Round cables cross from a robot's sliding carriage to its folding head in free loops. Where a loop begins or ends, this part keeps the cables down on a flat metal face.

- Up to five cables side by side: two of 10 mm, one of 8 and two of 4, all with rubber sheaths.
- They must lie in order but stay free to be pulled through when one is replaced.
- The face has two M4 threads, 54 mm apart, one on each side of the bundle.
- Side pull from a moving loop: about 20 N.
- Nothing hard may rub the sheaths, as the cables bend right beside it.
- Six a year.

The cables should be led and not clamped, so this is a bridge with play. Side by side they take 36 mm, and the largest is 10 mm thick. I make the window 44 × 10.4 mm: nothing is squeezed, and a cable can be drawn out with the screws in, once its plug is off.

Acetal is smooth and softer than metal, which suits a sheath that moves against it. Each cleat is milled from bar as a block of 64 × 16 × 16 mm. Square edges at the window's mouths, just where the cables bend, would wear into the rubber even in acetal. So I round these edges to 2 mm at both mouths, along the roof and down both feet.

The roof over the window is 5.6 mm thick, and 3.6 mm at its rounded ends, ample for 20 N. The feet are 10 mm wide, and each has a 4.5 mm hole on the 54 mm pitch, with 2.75 mm of wall on either side.

The model, in FreeCAD:

```python
"""Lead cleat. A bridge over cables that run along y."""

import FreeCAD as App
import Part
from FreeCAD import Vector

CLEAR = {3: 3.4, 4: 4.5, 5: 5.5, 6: 6.6, 8: 9, 10: 11}  # ISO 273, medium
LEAD_CLEAT = (64, 16, 16)
LEAD_CLEAT_WINDOW = 44
LEAD_CLEAT_R = 2  # on the window's edges at both mouths, where the cables bend
LEAD_D = 10
BOTH = (-1, 1)

LEAD_CLEAT_SCREWS = [(i * (LEAD_CLEAT[0] + LEAD_CLEAT_WINDOW) / 4, 0) for i in BOTH]

w, l, h = LEAD_CLEAT
cleat = Part.makeBox(w, l, h, Vector(-w / 2, -l / 2, 0))
cleat = cleat.cut(Part.makeBox(LEAD_CLEAT_WINDOW, l, LEAD_D + 0.4, Vector(-LEAD_CLEAT_WINDOW / 2, -l / 2, 0)))
mouths = [
    e for e in cleat.Edges
    if abs(e.CenterOfMass.x) < w / 2 - 1 and abs(e.CenterOfMass.y) > l / 2 - 1 and 1 < e.CenterOfMass.z < h - 1
]
cleat = cleat.makeFillet(LEAD_CLEAT_R, mouths)
cleat = cleat.cut([Part.makeCylinder(CLEAR[4] / 2, h, Vector(x, y, 0)) for x, y in LEAD_CLEAT_SCREWS])

result = cleat
Part.show(result)
```
